- Needed: 3,000 a year of the sounding part of a desk bell, mouth down, heard 10 m away.
- Datum: the top of its crown, z = 0, on the bell's axis.
- Held at the crown only. Underneath, a 12 mm shoulder at z = -2.5 carries an 8 mm threaded spigot with a 0.4 mm root radius. On top, a hand nut bears on a face 14 mm across.
- Struck from inside by a 16.5 mm ball, 26.7 mm from a pivot at x = 7.5, z = -21.5. The ball is driven to 52.7° off plumb and must be 1 to 2 mm clear there. It flies on a few degrees to strike near the rim.
- Inside stands a post with lugs, which stay within 13.5 mm of the axis from z = -18 down.
- Room: nothing below z = -50, and within a 105 mm circle.
- Taken off and polished weekly; plating is refused.

A loud, long note needs a metal that damps little and a wall free to move where it is hit. I take phosphor bronze, cast near size with a chucking stub and turned inside and out. Spun sheet would keep an even wall; here it is 1.6 mm and grows to about 3 mm in the sound bow.

The ball's path sets the mouth. The inner skirt leans 20°, leaving 1.5 mm at the driven position, and the ball strikes about 4 mm above the rim. This gives a gong about 82 mm across and 37.5 mm high.

The crown is flat, 18.5 mm across and 2.5 mm thick. Its 8.2 mm hole has a 0.5 mm chamfer below. Without it, the hole's edge would ride on the spigot's root radius and the gong could work loose and buzz. About 47 mm² still bears on the shoulder.

The neck opens steadily toward the mouth, so a boring bar reaches the inside.

CAD program (CadQuery, mm):

```python
"""Gong. Origin at the top of the crown."""

import math

import cadquery as cq

CROWN_R = 9.25
GONG_H = 37.5
NECK_LEAN, GONG_EDGE = 5, 0.3
GONG_ARCS = [(28, 15), (14, 49), (210, -4), (12, -48), (60, -10)]  # radius and turn, from crown to rim
BOW_ARCS = [*GONG_ARCS[:3], (7.6, -45)]  # inside, the skirt thickens to a sound bow that flares toward the rim
GONG_WALL, CROWN_T, GONG_HOLE = 1.6, 2.5, 8.2
GONG_MOUTH = 0.5  # chamfer under the hole: it clears the spigot's root radius, so the crown lies flat on the shoulder


def way(lean):
    """Direction down the curve, at a lean from the vertical."""
    return cq.Vector(math.sin(math.radians(lean)), -math.cos(math.radians(lean)))


def outward(lean):
    """Direction square to the curve, away from the axis."""
    return cq.Vector(math.cos(math.radians(lean)), math.sin(math.radians(lean)))


def gong_form(arcs, inset, top, bottom):
    """Half section of all that lies within a curve of the gong, less inset, between two heights."""
    lean = NECK_LEAN
    at = cq.Vector(CROWN_R, 0) - outward(lean) * inset
    neck = at - way(lean) * (GONG_H / 4)
    outline = cq.Workplane("XY").moveTo(0, GONG_H).lineTo(neck.x, neck.y).lineTo(at.x, at.y)
    for radius, turn in arcs:
        r = radius + inset if turn > 0 else inset - radius  # negative: centred on the inner side
        centre = at + outward(lean) * r
        mid = centre - outward(lean + turn / 2) * r
        lean += turn
        at = centre - outward(lean) * r
        outline = outline.threePointArc((mid.x, mid.y), (at.x, at.y))
    tail = at + way(lean) * (GONG_H / 2)
    outline = outline.lineTo(tail.x, tail.y).lineTo(0, -2 * GONG_H).close()
    return (
        cq.Sketch()
        .push([(GONG_H, (top + bottom) / 2)])
        .rect(2 * GONG_H, top - bottom)
        .reset()
        .face(outline.val(), mode="i")
    )


def gong_section():
    """The gong's wall, with the edges of rim and crown broken."""
    return (
        gong_form(GONG_ARCS, 0, 0, -GONG_H)
        .face(gong_form(BOW_ARCS, GONG_WALL, -CROWN_T, -GONG_H), mode="s")
        .vertices("<Y")
        .fillet(GONG_EDGE)
        .reset()
        .vertices(cq.selectors.NearestToPointSelector((CROWN_R, 0, 0)))
        .fillet(GONG_EDGE)
        .reset()
    )


gong = (
    cq.Workplane("XZ")
    .placeSketch(gong_section())
    .revolve(360, (0, 0, 0), (0, 1, 0))
    .copyWorkplane(cq.Workplane("YX", origin=(0, 0, -CROWN_T)))
    .cskHole(GONG_HOLE, GONG_HOLE + 2 * GONG_MOUTH, 90)
)

result = gong
```
